This part joins the arm of a child-sized exhibition robot to its shoulder. On the trunk side it meets a hub with a 10 mm pilot, 1.8 mm high, and four M2.5 threads on a 22 mm circle. The arm hangs on a servo whose shaft is level, square to the hub's axis and 42 mm out from the hub's face. The servo measures 49 mm over its two output discs, each with eight M2.5 threads on a 22 mm circle; the front one has a 10 mm boss, and the rear one slides out a little. The servo has to go in sideways with the arm built. A light spring hooks to an M2.5 post 32 mm below the shaft's level and 12 mm out from the hub's face, on the front. From above, the gap between hub and servo should be screened. The arm weighs on it with 1.3 N m, and the servo can push with 3.2. Ten a year, left and right.

A U of 2 mm 5052 sheet does this with one laser cut and three bends, and needs no tool of its own. The inside is 49.5 mm wide: bends stray by 0.3 mm, and the sliding disc behind the servo takes up the rest.

Each cheek ends in an open fork with a 10.4 mm slot for the boss, so the finished arm slides in from outside. The fork covers five of the eight threads, enough for 3.2 N m: 290 N on the 11 mm radius, or 58 N a screw. In the plane of the cheek that torque makes roughly 10 MPa. The web has it harder: only the front disc drives, so the whole torque twists the 52 mm wide web between that cheek and the hub. That makes roughly 3 × 3200 / (52 × 2²) = 46 MPa of shear, which counts as 80 MPa of tension, half of the 160 at which 5052-H32 yields.

Towards the bottom the cheeks widen to reach the spring's post. Both have the hole for its pressed nut, so one piece serves left and right, and only the front one is fitted. At the top the web runs on and bends into a lip, 44 mm wide and 22 mm deep, which screens the gap. The lip also has two screw holes; nothing on the robot is fixed there, and they can be left out.

The model, in CadQuery:

```python
"""Shoulder yoke. The hub's face is z = 0, and up is +x. The cheeks reach down to the spring post, and a lip covers the gap between hub and servo."""

import math
import cadquery as cq

DEPTH, HORN_T, BOSS_D = 44, 2.5, 10
CIRCLE, HORN_HOLES, HORN_SCREW = 22, 8, 2.5
CLEAR = {2: 2.2, 2.5: 2.7, 3: 3.4, 4: 4.5, 6: 6.6}
CLINCH_HOLE = 4.2
SHEET = 2
BEND_R = 2
SHOULDER_REACH = 40
FORK_TIP = 3.4  # how far an open fork reaches past its axis
YOKE_WIDTH = (30, 28.6)  # at the web, at the fork
YOKE_PLAY = 0.5
LIP_UP, LIP_LENGTH, LIP_WIDTH = 27, 22, 44
SHOULDER_POST = (12, 32)  # spring post: out from the web, down from the axis
PILOT_HOLE = 10.2
ACROSS = DEPTH + 2 * HORN_T  # over horn and idler


def circle(diameter, count, start=0, step=None):
    turns = [math.radians(start + k * (step or 360 / count)) for k in range(count)]
    return [(diameter / 2 * math.cos(t), diameter / 2 * math.sin(t)) for t in turns]


def trough(width, radius):
    """A long block with its two lower edges rounded."""
    return (
        cq.Workplane("XY")
        .box(200, width, 100, centered=(True, True, False))
        .edges("|X and <Z")
        .fillet(radius)
    )


def channel(inside, outline):
    """A U of sheet, cut to the outline of its cheeks (a solid that runs along y)."""
    return (
        trough(inside + 2 * SHEET, BEND_R + SHEET)
        .cut(trough(inside, BEND_R).translate((0, 0, SHEET)))
        .intersect(outline)
    )


def fork_holes():
    """The half of the horn's holes that a fork covers; -y is toward the web."""
    return circle(CIRCLE, HORN_HOLES // 2 + 1, 180, 360 / HORN_HOLES)


def fork_cheek(reach, left, right, straight=8, past=FORK_TIP):
    """Outline of a cheek that ends in an open fork round the horn's boss."""
    axis, tip = SHEET + reach, YOKE_WIDTH[1] / 2
    boss = BOSS_D + 0.4
    slot = (
        cq.Workplane("XZ", origin=(0, 0, axis + past))
        .slot2D(2 * past + boss, boss, 90)
        .extrude(100, both=True)
    )
    holes = (
        cq.Workplane("XZ", origin=(0, 0, axis))
        .pushPoints(fork_holes())
        .circle(CLEAR[HORN_SCREW] / 2)
        .extrude(100, both=True)
    )
    return (
        cq.Workplane("XZ")
        .polyline([(-left, 0), (right, 0), (right, straight), (tip, axis - 3), (tip, axis + past), (-tip, axis + past), (-tip, axis - 3), (-left, straight)])
        .close()
        .extrude(100, both=True)
        .cut(slot)
        .edges("|Y and >Z")
        .fillet(1.5)
        .cut(holes)
    )


half = YOKE_WIDTH[0] / 2
bend = BEND_R + SHEET

lip = (
    cq.Workplane("XZ")
    .moveTo(half, 0)
    .lineTo(LIP_UP - bend, 0)
    .tangentArcPoint((LIP_UP, bend), relative=False)
    .lineTo(LIP_UP, LIP_LENGTH)
    .lineTo(LIP_UP - SHEET, LIP_LENGTH)
    .lineTo(LIP_UP - SHEET, bend)
    .tangentArcPoint((LIP_UP - bend, SHEET), relative=False)
    .lineTo(half, SHEET)
    .close()
    .extrude(LIP_WIDTH / 2, both=True)
    .edges("|X and >Z")
    .fillet(3)
)
lip_holes = (
    cq.Workplane("YZ", origin=(LIP_UP, 0, 0))
    .pushPoints([(s * 12, 10.5) for s in (-1, 1)])
    .circle(CLEAR[2.5] / 2)
    .extrude(-SHEET)
)
pilot_hole = cq.Workplane("XY").circle(PILOT_HOLE / 2).extrude(SHEET)
horn_pattern = (
    cq.Workplane("XY")
    .pushPoints(circle(CIRCLE, 4))
    .circle(CLEAR[HORN_SCREW] / 2)
    .extrude(SHEET)
)
shoulder_post_holes = (
    cq.Workplane("XZ", origin=(-SHOULDER_POST[1], 0, SHOULDER_POST[0]))
    .circle(CLINCH_HOLE / 2)
    .extrude(100, both=True)
)

yoke = (
    channel(ACROSS + YOKE_PLAY, fork_cheek(SHOULDER_REACH, SHOULDER_POST[1] + 5, half, SHOULDER_POST[0] + 5))
    .union(lip)
    .cut(lip_holes)
    .cut(pilot_hole)
    .cut(horn_pattern)
    .cut(shoulder_post_holes)
)

result = yoke
```
